- This pin joins a link to the edge of a vacuum valve's gate, and carries the small wheel that halts the gate opposite its port.
- Datum: the flat on the gate's edge, depth measured inwards.
- Gate: 4.98 mm hole, 18 mm deep, vented. A slot for the link crosses it from 3.95 to 9.05 mm deep.
- Link: 4.76 mm thick, eye 5.03 mm; it swings 31° on the pin.
- Wheel: 8 mm outside, 5.8 mm bore, 6.5 mm wide, outside the flat; it must turn freely and stay on.
- Loads: 1.03 kN from the link; 270 N sideways on the wheel, centred 4.1 mm outside the flat.
- Room outside the flat: 8.2 mm.
- High vacuum, 150 °C bake, no loose particles.
- 600 a year.

One pin does both jobs, so its diameters must grow from the inner end outwards. It is turned from 17-4PH, aged to 44 HRC for the turning link and wheel, and then ground. Both must run on it in perfluorinated grease, because dry stainless steel galls in vacuum and sheds particles.

The inner length is 4.96 mm and slides through the gate and the link's eye. Only the last 3.5 mm below the flat is 5.01 mm, which gives 0.03 mm of interference in the outer lug. The press therefore starts when the pin is nearly home, and the link stays free.

Outside, a 5.76 mm journal gives the wheel 0.04 mm of play. A 7 mm head keeps it on, with 0.2 mm of end play. The pin ends 7.4 mm from the flat.

The link load shears two sections: 1,030 / (2 x 19.3) = 27 MPa. The wheel load bends the root: 270 x 4.1 / 12.3 = 90 MPa. Both are low for this steel.

The part in FreeCAD (millimetres):

```python
"""Stop axle. Pins a leading link to the gate and carries a stop wheel"""

import FreeCAD as App
import Part
from FreeCAD import Vector

LINK_Y = 74
LINK_SLOT = 5.1
PIN_D = 5
GATE_PIN_L = 16
GATE_FLAT = 80.5
NOSE_BORE = 5.8
NOSE_W = 6.5


def section(outside):
    """The half section of a turned piece."""
    inside = [(0, outside[0][1]), (0, outside[-1][1])]
    points = [Vector(d / 2, 0, z) for d, z in outside + inside[::-1]]
    return Part.Face(Part.makePolygon(points + points[:1]))


LUG = GATE_FLAT - LINK_Y - LINK_SLOT / 2
STOP_AXLE_OUTSIDE = [(4.2, -GATE_PIN_L), (PIN_D - 0.04, 0.5 - GATE_PIN_L), (PIN_D - 0.04, -LUG), (PIN_D + 0.01, 0.4 - LUG), (PIN_D + 0.01, 0),
                     (NOSE_BORE - 0.04, 0), (NOSE_BORE - 0.04, NOSE_W + 0.2), (7, NOSE_W + 0.2), (7, NOSE_W + 0.9)]

result = section(STOP_AXLE_OUTSIDE).revolve(Vector(0, 0, 0), Vector(0, 0, 1), 360)
Part.show(result)
```
